Two Ø25.7 bores at x = ±17.5 mm open at the rear face of a pneumatic actuator, and this part closes both against 8 bar, one pressurised at a time. Taking the face between the bores as datum, it may use M4 threads at x = 0, y = ±5.5; inside each bore a fixed sleeve ends 4.1 mm deep, while the piston's Ø12 magnet comes to 1.7 mm below the face and its Ø5.9 tail to 0.35 mm outside it. The actuator is washed down, the cover comes off whenever sleeves are renewed, and 1,500 are needed a year.

One cover for both bores needs only two screws and comes off in one piece for service. It is milled from 7075 flat bar and anodised.

Each bore gets a spigot 3.9 mm long with an O-ring groove round it. Sealing on the diameter means that the joint stays tight even if the cover lifts slightly. The spigots end 0.2 mm short of the sleeves. Each has a Ø18 recess, 4.6 mm deep, which leaves 0.35 mm beyond the piston's tail.

Air pushes on one bore with 519 mm² × 0.8 N/mm² = 415 N, off centre. Levering about the far end of the 62 mm cover, it loads the screws with 415 × 48.5/31 = 650 N in all, or 37 MPa in each M4. The plate is 5 mm thick, with 4.3 mm left over the recesses. Countersunk heads and a 3 mm chamfer leave little to catch on.

The model, in FreeCAD:

```python
"""Rear cover. On the housing's face at z = 0, with its two spigots toward -z."""

import FreeCAD as App
import Part
from FreeCAD import Vector

EDGE = 0.3  # broken edges
RAMP = 0.35
SLIP = 0.04  # what a spigot is under its bore
SEAL_GROOVE_W, SEAL_GROOVE_H = 2, 1.2  # for a 1.5 cord at rest
BORE_X = 17.5
SEAT_D = 25
MOUTH_D = SEAT_D + 2 * RAMP
REAR_SCREWS_UP = (-5.5, 5.5)
SLEEVE_MOUTH_D = MOUTH_D - SLIP
MOUTH_GROOVE_D = MOUTH_D - 2 * SEAL_GROOVE_H
M4_CLEAR = 4.5
REAR_R, REAR_T, REAR_CHAMFER, REAR_SPIGOT_L, REAR_SEAL_AT = 13.5, 5, 3, 3.9, 1.2
REAR_RECESS_D, REAR_RECESS_DEPTH = 18, 4.6  # room for the magnets and tangs
REAR_SCREW_HEAD_D = 8.96

outline = Part.Wire([
    Part.LineSegment(Vector(-BORE_X, -REAR_R, 0), Vector(BORE_X, -REAR_R, 0)).toShape(),
    Part.Arc(Vector(BORE_X, -REAR_R, 0), Vector(BORE_X + REAR_R, 0, 0), Vector(BORE_X, REAR_R, 0)).toShape(),
    Part.LineSegment(Vector(BORE_X, REAR_R, 0), Vector(-BORE_X, REAR_R, 0)).toShape(),
    Part.Arc(Vector(-BORE_X, REAR_R, 0), Vector(-BORE_X - REAR_R, 0, 0), Vector(-BORE_X, -REAR_R, 0)).toShape(),
])
cover = Part.Face(outline).extrude(Vector(0, 0, REAR_T))
cover = cover.makeChamfer(REAR_CHAMFER, [e for e in cover.Edges if abs(e.CenterOfMass.z - REAR_T) < 1e-4])

spigots = [
    Part.makeCylinder(SLEEVE_MOUTH_D / 2, REAR_SPIGOT_L, Vector(x, 0, -REAR_SPIGOT_L))
    for x in (-BORE_X, BORE_X)
]
cover = cover.multiFuse(spigots).removeSplitter()
cover = cover.makeChamfer(EDGE, [e for e in cover.Edges if abs(e.CenterOfMass.z + REAR_SPIGOT_L) < 1e-4])

for x in (-BORE_X, BORE_X):
    cover = cover.cut(Part.makeCylinder(REAR_RECESS_D / 2, REAR_RECESS_DEPTH, Vector(x, 0, -REAR_SPIGOT_L)))
    groove_at = Vector(x, 0, -REAR_SEAL_AT - SEAL_GROOVE_W)
    groove = Part.makeCylinder(REAR_R, SEAL_GROOVE_W, groove_at).cut(
        Part.makeCylinder(MOUTH_GROOVE_D / 2, SEAL_GROOVE_W, groove_at)
    )
    cover = cover.cut(groove)

for up in REAR_SCREWS_UP:
    head_r = REAR_SCREW_HEAD_D / 2
    cover = cover.cut(Part.makeCylinder(M4_CLEAR / 2, REAR_T, Vector(0, up, 0)))
    # 90 degree countersink
    cover = cover.cut(Part.makeCone(0, head_r, head_r, Vector(0, up, REAR_T - head_r)))

result = cover.removeSplitter()
Part.show(result)
```
